Cylindrical fuses in a motor switch are pushed in from the front and drawn out with a puller. This part grips one end cap and carries its current. Heights are measured forward from the copper strap on which it stands.

- Grip a plated cap 10.3 mm in diameter and 9.5 mm long, with its axis at 10.6 mm, parallel to the strap.
- Stand on the strap's tinned pad, 8 x 8 mm, centred under the cap's length to within 0.3 mm. The pad has a 3.1 mm hole in its middle, over a plastic screw boss.
- Carry 30 A continuously, at no more than 3.5 A/mm². The fuse gives off 3 W.
- Keep its grip through repeated fuse changes.
- Fit between insulating walls 13.4 mm apart, and below a cover at 19.9 mm.

Every switch uses six, two to a fuse: 120,000 a year.

Spring and conductor are one piece here: a strip of phosphor bronze, 8 x 0.61 mm, stamped, folded into a U and tinned. The two legs share the current: 30 / (2 x 8 x 0.61) = 3.1 A/mm².

Each leg has a seat curved to the cap's 5.15 mm radius, so it can bear on an arc. Unloaded, the seats stand 0.3 mm too far in on each side, and the fuse springs them apart. That gives roughly 14 N a side, from 3 x 110,000 x 0.151 x 0.3 / 10.3³.

Above the seats the legs close to 8.8 mm, which keeps the fuse in, and then flare out to guide it. A cap going through pushes each leg out by about 0.74 mm. The bending stress is then near 3 x 110,000 x 0.74 x 0.61 / (2 x 13²) = 440 MPa. Copper would stay bent; spring-hard bronze returns.

Bends have an inside radius of 1.25 mm, twice the thickness. The foot is welded to the pad, and a screw through its 3.1 mm hole holds both down.

CAD program (OpenSCAD, mm):

```openscad
// Fuse clip.

$fn = 96;

FUSE_D = 10.3;
CLIP_HOLE = 3.1;
CLIP_T = 0.61;
CLIP_R = 1.25;
CLIP_W = 8;
CLIP_H = 10;
CLIP_WRAP = 15;
CLIP_FLARE = 25;
CLIP_GRIP = 0.3;
eps = 0.01;

function reversed(list) = [for (i = [len(list) - 1 : -1 : 0]) list[i]];
function unit(v) = v / norm(v);
function left(v) = [-v.y, v.x];

// Points of one bend, at a distance to the left of the middle line.
function bend(before, corner, after, r, distance) =
    let (
        a = unit(corner - before),
        b = unit(after - corner),
        turn = atan2(cross(a, b), a * b),
        s = sign(turn),
        centre = corner - a * r * tan(abs(turn) / 2) + left(a) * s * r,
        steps = ceil(abs(turn) / 360 * $fn)
    )
    [for (i = [0 : steps])
        let (t = turn * i / steps, n = left(a) * cos(t) - a * sin(t))
        centre + n * (distance - s * r)];

// One skin of the strip, at a distance to the left of the middle line.
function skin(points, radii, distance) =
    let (last = len(points) - 1)
    concat(
        [points[0] + left(unit(points[1] - points[0])) * distance],
        [for (i = [1 : last - 1])
            each bend(points[i - 1], points[i], points[i + 1], radii[i - 1], distance)],
        [points[last] + left(unit(points[last] - points[last - 1])) * distance]
    );

// Strip bent along a middle line, with these inside radii.
module folded(points, radii, thickness, width) {
    middle = [for (r = radii) r + thickness / 2];
    rotate([90, 0, 0])
        linear_extrude(width, center = true)
            polygon(concat(
                skin(points, middle, thickness / 2),
                reversed(skin(points, middle, -thickness / 2))
            ));
}

// Points and inside radii: foot, leg, a seat round the fuse's cap, and a flared lip on each side.
function clip_line() =
    let (
        x = (FUSE_D + CLIP_T) / 2 / cos(CLIP_WRAP) - CLIP_GRIP,
        z = CLIP_T + CLIP_H,
        run = 2.8,
        lip = 1.7,
        leg = x - run * sin(CLIP_WRAP),
        rise = run * cos(CLIP_WRAP),
        side = [
            [leg, CLIP_T / 2],
            [leg, z - rise],
            [x, z],
            [leg, z + rise],
            [leg + lip * sin(CLIP_FLARE), z + rise + lip * cos(CLIP_FLARE)]
        ],
        radii = [CLIP_R, CLIP_R, FUSE_D / 2, CLIP_R]
    )
    [
        concat([for (p = reversed(side)) [-p.x, p.y]], side),
        concat(reversed(radii), radii)
    ];

module clip() {
    line = clip_line();
    difference() {
        folded(line[0], line[1], CLIP_T, CLIP_W);
        translate([0, 0, -eps])
            cylinder(r = CLIP_HOLE / 2, h = 1);
    }
}

clip();
```
